Two hinged hatches over a boat's engine each need an upstand that keeps deck water out and meets the lid's seal. The upstand of one hatch is made of two equal pieces; this is one of them, 160 a year.

Heights are from the deck plate's top, in mm:
- The lid is 820 x 760 outside. Its sponge seal is 24 wide, and the seal's centreline runs 29.5 inside the lid's edge.
- With the lid latched, the sponge's free face would be at 75.5. It needs 3.5 of squeeze.
- A gas strut's lug is welded to the inner face, from 25 below the deck to 30 above. The strut pushes with 200 N.
- Hinge lugs and latch studs are welded to the outer face.
- A person may stand on the lid: 5 kPa.
- The deck is 3 thick, in salt water service.

A seal needs a continuous edge with round corners. Each half is therefore a folded U of 3 mm 5052-H32, 764 long with legs of 352. Two of them meet in the middle of the short sides, where a straight butt weld is easy to dress. A full ring would have to be folded shut on itself.

The outside measures 764 x 704, which puts the wall's middle under the seal's centreline. The corners have a 6 mm inside radius.

The wall is 132 high. Its top stands 79 above the deck and presses 3.5 into the sponge. It runs through the deck to 53 below, so the strut's lug is backed over its whole height, and the part below the deck stiffens the opening's edge.

A full lid load is 3.1 kN on about 2.9 m of wall, under 1 MPa. The wall is sized for welding and handling.

Hands reach in past the top and bottom edges, and the top presses into the sponge. Left as cut, the sheet would be sharp to both, so both edges are broken by 0.3, inside and outside. That leaves the sponge a flat 2.4 wide. The legs' ends stay square for the butt welds, and the breaks are dressed across these once the halves are welded.

CAD program (FreeCAD, mm):

```python
"""Half of an engine hatch's coaming, drawn on its side: y points up in the boat, and y = 0 lies 13 above the deck's top.
LID_H and COAMING_LOW are measured from the hinge line, 30 above the deck's top."""

import FreeCAD as App
import Part
from FreeCAD import Vector

LID_REACH = 760
LID_H = 58
LID_T = 2.5
SPANS = {"Cargo": 370, "Engine": 820, "Main": 1800}
COAMING_IN, COAMING_T, COAMING_LOW, COAMING_R = 28, 3, -83, 6
SEAL_T = 10
SEAL_SQUEEZE = 3.5
EDGE_BREAK = 0.3  # on the top and bottom edges, where hands reach in


def rounded_block(span, low, top, radius, length):
    """A block along y from z = low to z = top, its two upper long edges rounded."""
    block = Part.makeBox(span, length, top - low, Vector(-span / 2, -length / 2, low))
    upper = [e for e in block.Edges if e.CenterOfMass.z > top - 0.01 and abs(e.CenterOfMass.y) < 1]
    return block.makeFillet(radius, upper)


def channel(span, leg, t, radius, length):
    """A folded channel along y: its back lies on z = 0, its legs hang down, span wide outside."""
    outside = rounded_block(span, -leg, 0, radius + t, length)
    inside = rounded_block(span - 2 * t, -leg, -t, radius, length)
    return outside.cut(inside)


COAMING_TOP = LID_H - LID_T - SEAL_T + SEAL_SQUEEZE
kind = "Engine"

long, short = sorted((SPANS[kind] - 2 * COAMING_IN, LID_REACH - 2 * COAMING_IN), reverse=True)

half = channel(long, short / 2, COAMING_T, COAMING_R, COAMING_TOP - COAMING_LOW)
# the short edges at the legs' ends stay square for the butt welds
half = half.makeChamfer(EDGE_BREAK, [e for e in half.Edges if abs(e.CenterOfMass.y) > 1 and e.Length > 2 * COAMING_T])

result = half
Part.show(result)
```
